Design the coupling between motor and propeller for the anticlockwise rotors of a drone (seen from above). The user fits the propeller by hand, without tools, and it must not come off in flight or under braking.

Heights are from the motor's top face. A 4 mm shaft rises from its centre. The face has M1.6 threads, 2.2 mm deep, at 7.5 mm radius, at 45° and 225°. The propeller's hub has a 7.6 mm spigot with two opposite lugs, 3.4 wide, 1.5 thick and 14.6 across their round ends. In place, the lugs' tops lie at 5.7 and the rivets under the hub at 8.0. A spring of 6 mm diameter under a 9 x 0.3 mm washer pushes the hub up with about 5 N, and must stay in when the propeller is off.

The clockwise hub's lugs are 5 wide and 12.8 across; it must not go in. Peak load: 0.16 N m and 8.6 N of lift. 40,000 a year.

A push and a quarter turn suits a bare hand, so this is a bayonet. The lugs go in through a slot 3.7 mm wide, which the 5 mm lugs of the other hand cannot enter. They then turn clockwise, against the rotor's spin, until they meet a wall. The motor's drive presses them on to that wall. For braking, the spring lifts them into seats 0.7 mm deep.

At 0.16 N m each lug presses with about 14 N at 5.6 mm radius, under 3 MPa on its flank. PA6-GF30 carries that easily, and moulding forms the undercut lip by cores through the slot and from below.

The body is 20.8 mm across at its foot and 6.7 mm high, which leaves the rivets 1.3 mm to go down; the catch needs 0.7. The lip is 1.7 mm thick, 1.0 over the seats. Its 7.8 mm mouth keeps the 9 mm washer, and so the spring, inside. The screws stand in the two solid quarters, their heads sunk to 4 mm above the motor.

CAD program (CadQuery, mm):

```python
"""Prop mount anticlockwise. z = 0 is the motor's underside; its top face, from which the brief's heights count, lies at z = 17."""

import math
import cadquery as cq

DRAFT = 1
M16_CLEAR = 1.8
MOTOR_H = 17
MOUNT_D, MOUNT_H, MOUNT_LIP, MOUNT_SCREW_R, MOUNT_SCREW_SEAT = 20.8, 6.7, 1.7, 7.5, 4
SPIGOT_D = 7.6
LUG_CATCH = 0.7
LUG_PLAY = 0.15
LUGS = {-1: (5, 6.4), 1: (3.4, 7.3)}  # width and reach, for a clockwise and an anticlockwise rotor: neither hand enters the other's mount
SPRING_PLATE = (9, 4.2, 0.3)  # wider than the mount's mouth, so that it keeps the spring in
LUG_TOP = MOTOR_H + MOUNT_H - MOUNT_LIP + LUG_CATCH


def slope(degrees):
    return math.tan(math.radians(degrees))


def polar(r, degrees):
    return r * math.cos(math.radians(degrees)), r * math.sin(math.radians(degrees))


def post(r, tip, root, draft=0, angle=360):
    """A round boss or hole of radius r at its tip, widening toward its root, or a slice of one."""
    profile = [(0, tip), (r, tip), (r + abs(root - tip) * slope(draft), root), (0, root)]
    return cq.Workplane("XZ").polyline(profile).close().revolve(angle, (0, 0), (0, 1))


def mount_screws(spin):
    return [polar(MOUNT_SCREW_R, 45 * spin + turn) for turn in (180, 0)]


def lug_room(spin, z0, z1, turn=0):
    """Room for the two lugs: along x at their way in, a quarter turn on in their seats."""
    width, reach = LUGS[spin]
    return (
        cq.Workplane("XY", origin=(0, 0, z0))
        .rect(2 * reach + 0.5, width + 2 * LUG_PLAY)
        .extrude(z1 - z0)
        .edges("|Z")
        .fillet(0.4)
        .rotate((0, 0, 0), (0, 0, 1), turn)
    )


spin = 1

(width, reach), top, lip = LUGS[spin], MOTOR_H + MOUNT_H, MOTOR_H + MOUNT_H - MOUNT_LIP

mount = post((MOUNT_D - 0.6) / 2, top, MOTOR_H, 2.5).faces(">Z").edges().chamfer(0.6)

for start in (0, 180):
    fan = post(math.hypot(reach, width / 2) + 0.4, lip, MOTOR_H - 1, DRAFT, 90)
    mount = mount.cut(fan.rotate((0, 0, 0), (0, 0, 1), min(start, start - 90 * spin)))

mount = (
    mount
    .cut(post((SPRING_PLATE[0] + 0.3) / 2, lip, MOTOR_H - 1, DRAFT))
    .cut(post((SPIGOT_D + 0.2) / 2, lip - 1, top + 1))
    .cut(lug_room(spin, MOTOR_H - 1, top + 1))
    .cut(lug_room(spin, MOTOR_H - 1, LUG_TOP, 90))
    .cut(post((SPIGOT_D + 0.2) / 2, top - 0.3, top + 0.1, 45))  # lead-in
)

screw_heads = (
    cq.Workplane("XY", origin=(0, 0, MOTOR_H + MOUNT_SCREW_SEAT))
    .pushPoints(mount_screws(spin))
    .circle(3.4 / 2)
    .extrude(MOUNT_H - MOUNT_SCREW_SEAT + 1)
)
screw_holes = (
    cq.Workplane("XY", origin=(0, 0, MOTOR_H - 1))
    .pushPoints(mount_screws(spin))
    .circle(M16_CLEAR / 2)
    .extrude(MOUNT_H + 1)
)

result = mount.cut(screw_heads).cut(screw_holes)
```
